This panel fronts the air duct in a medicine refrigerator's damp, 528 mm wide chamber: fans above it draw air through it, most of which must enter low and rise through a cooling coil, while the rest mixes in from several heights above. From the duct's floor and centreline, two rails with inner faces 488 mm apart offer screw points 252 mm out, at heights of 36, 566 and 1,096 mm; the fan housing laps the panel's front at the top pair and needs a third hold midway. The coil, with plates shutting the duct beside it, stands from 115 to 307 mm up, a trough just behind the panel reaches 27 mm, two air sensors 241 mm out need chamber air at 1,015 to 1,037 mm, a probe cable's grommet for an 8 mm hole sits 230 mm to the right at 480 mm, and 3,000 panels are made yearly.

Where the air enters decides this panel. Nine rows of slots lie between 15 and 99 mm up, all below the coil, so what they admit has to rise through it. The lowest two face the trough and pass little; the other seven have 56 slots, against 32 in the four rows above the coil. Those four are 194 mm apart, and the top one, at 1,026 mm, opens onto the air sensors.

All 104 slots are 42 × 5 mm, so a turret punch makes them with one tool. Eight to a row span 486.5 mm, just inside the rails. Webs of 5.5 mm remain between the low rows.

The sheet is 0.8 mm steel, powder-coated against the damp. Its top edge is folded back 12 mm, which stiffens it where the housing's middle screw bites into a 2.7 mm hole with no rail behind. Six 4 mm holes pass the rail screws. The panel stops 3 mm short of each wall and 2 mm above the floor.

The model, in FreeCAD:

```python
"""Duct panel, in the refrigerator's coordinates: the duct's floor is z = 225, its centreline x = 0, and the panel's front y = 432."""

import math

import FreeCAD as App
import Part
from FreeCAD import Vector

Y = Vector(0, 1, 0)
HANDS = (-1, 1)
PANEL = 0.8
CEILING_Z = 1495
STEP_Z = 225
PILOT, CLEAR = 2.7, 4  # holes for 3.5 tapping screws
DUCT_Y, DUCT_TOP, DUCT_X, WEB_X = 432, 1331, 261, 245
VENT, VENT_PITCH, VENT_COUNT = (42, 5), 63.5, 8
VENT_ROWS = [1251 - 194 * k for k in range(4)] + [240 + 10.5 * k for k in range(9)]
DUCT_LEVELS = [1321 - 530 * k for k in range(3)]
HOOD_RUN = 164
HOOD_FOOT = Vector(0, DUCT_Y - PANEL, CEILING_Z - PANEL - HOOD_RUN)
GROMMET_HOLE = 8
PROBE_GROMMET = Vector(230, DUCT_Y, 705)
DUCT_SCREWS = [(s * (WEB_X + 7), DUCT_Y, z) for s in HANDS for z in DUCT_LEVELS[1:]]
HOOD_SCREWS = [(s * (WEB_X + 7), HOOD_FOOT.y, DUCT_LEVELS[0]) for s in (-1, 0, 1)]


def pierce(shape, places, axis, d, reach=5):
    """Holes through whatever lies within reach of each place."""
    return shape.cut([Part.makeCylinder(d / 2, 2 * reach, Vector(*p) - axis * reach, axis) for p in places])


def folded(y, top, bottom, flange, t, start, end):
    """Bent sheet: a web with a flange along its top, and the inside radius is t."""
    def point(py, pz):
        return Vector(start, py, pz)

    def bend(r):
        """The quarter round from the flange to the web, about the centre of the bend."""
        cy, cz, k = y + 2 * t, top - 2 * t, r * math.sqrt(0.5)
        return Part.Arc(point(cy, cz + r), point(cy - k, cz + k), point(cy - r, cz)).toShape()

    section = Part.Wire([
        Part.makeLine(point(y + flange, top), point(y + 2 * t, top)),
        bend(2 * t),
        Part.makeLine(point(y, top - 2 * t), point(y, bottom)),
        Part.makeLine(point(y, bottom), point(y + t, bottom)),
        Part.makeLine(point(y + t, bottom), point(y + t, top - 2 * t)),
        bend(t),
        Part.makeLine(point(y + 2 * t, top - t), point(y + flange, top - t)),
        Part.makeLine(point(y + flange, top - t), point(y + flange, top)),
    ])
    return Part.Face(section).extrude(Vector(end - start, 0, 0))


def slot(length, width, depth):
    """A slot along x, centred on the origin and cut along y."""
    r = width / 2
    a = length / 2 - r
    outline = Part.Wire([
        Part.makeLine(Vector(-a, 0, -r), Vector(a, 0, -r)),
        Part.Arc(Vector(a, 0, -r), Vector(a + r, 0, 0), Vector(a, 0, r)).toShape(),
        Part.makeLine(Vector(a, 0, r), Vector(-a, 0, r)),
        Part.Arc(Vector(-a, 0, r), Vector(-a - r, 0, 0), Vector(-a, 0, -r)).toShape(),
    ])
    outline.translate(Y * (-depth / 2))
    return Part.Face(outline).extrude(Y * depth)


panel = folded(DUCT_Y, DUCT_TOP + 2, STEP_Z + 2, 12, PANEL, -DUCT_X, DUCT_X)
vent = slot(*VENT, 4 * PANEL)
panel = panel.cut([
    vent.translated(Vector((i - (VENT_COUNT - 1) / 2) * VENT_PITCH, DUCT_Y, z))
    for z in VENT_ROWS
    for i in range(VENT_COUNT)
])
panel = pierce(panel, DUCT_SCREWS + HOOD_SCREWS[::2], Y, CLEAR)
panel = pierce(panel, HOOD_SCREWS[1:2], Y, PILOT)
panel = pierce(panel, [PROBE_GROMMET], Y, GROMMET_HOLE)

result = panel
Part.show(result)
```
